A thin stainless chamber, 0.8 mm thick, hangs inside a cabinet on ten insulating spacers, and each needs a point to hold on the chamber's flat outer wall. The spacer's end is 11 mm across, and its 4.2 mm screw runs parallel to the wall, 20.7 mm from it. From the spacer's end face the wall is flat between 11 and 50 mm away, and 14 mm above and below the screw. With the chamber full, the most loaded point carries about 70 N downwards; the spacer is 40 mm long and clamped at both ends, so this acts on a 20 mm lever. An eleventh piece on the roof takes an M4 earth screw. That makes 33,000 a year, in warm and sometimes damp air.

At 33,000 a year a stamped angle is the cheapest form. It is 2 mm stainless steel 304, the chamber's own kind, so it can be welded to the wall without a coating that would burn.

One leg lies on the wall and ends 28 mm behind the spacer's face, so some 17 mm of it rests on the flat. The other stands out 29.7 mm, with its hole 20.7 mm from the wall. The hole is 4.5 mm and passes both the 4.2 mm screw and the M4 earth screw.

The lug is 18 mm high, which stays inside the flat. The load acts edge-on, where the leg is stiff. The twist from the spacer is worse: 70 × 20 = 1,400 N mm, and 3 × 1,400 / (18 × 2²) = 58 N/mm² in shear, which 304 bears easily.

The part in FreeCAD (millimetres):

```python
"""Lug."""

import math

import FreeCAD as App
import Part
from FreeCAD import Vector

S = 0.8
CLEAR = 4.5
CH_W = 643
MOUNT_X = 343
LUG_T = 2
LUG_REACH = MOUNT_X - CH_W / 2 - S
WIDTH = 18

# Folded sheet, with an inside radius of one thickness
x0 = -LUG_REACH
bend = Vector(x0 + 2 * LUG_T, -2 * LUG_T, -WIDTH / 2)
diagonal = Vector(-math.sqrt(0.5), math.sqrt(0.5), 0)

p1 = Vector(x0, -28, bend.z)
p2 = Vector(x0, bend.y, bend.z)
p3 = Vector(bend.x, 0, bend.z)
p4 = Vector(9, 0, bend.z)
p5 = Vector(9, -LUG_T, bend.z)
p6 = Vector(bend.x, -LUG_T, bend.z)
p7 = Vector(x0 + LUG_T, bend.y, bend.z)
p8 = Vector(x0 + LUG_T, -28, bend.z)

section = Part.Wire([
    Part.makeLine(p1, p2),
    Part.Arc(p2, bend + diagonal * (2 * LUG_T), p3).toShape(),
    Part.makeLine(p3, p4),
    Part.makeLine(p4, p5),
    Part.makeLine(p5, p6),
    Part.Arc(p6, bend + diagonal * LUG_T, p7).toShape(),
    Part.makeLine(p7, p8),
    Part.makeLine(p8, p1),
])
lug = Part.Face(section).extrude(Vector(0, 0, WIDTH))

hole = Part.makeCylinder(CLEAR / 2, 8, Vector(0, -4, 0), Vector(0, 1, 0))
lug = lug.cut(hole)

result = lug
Part.show(result)
```
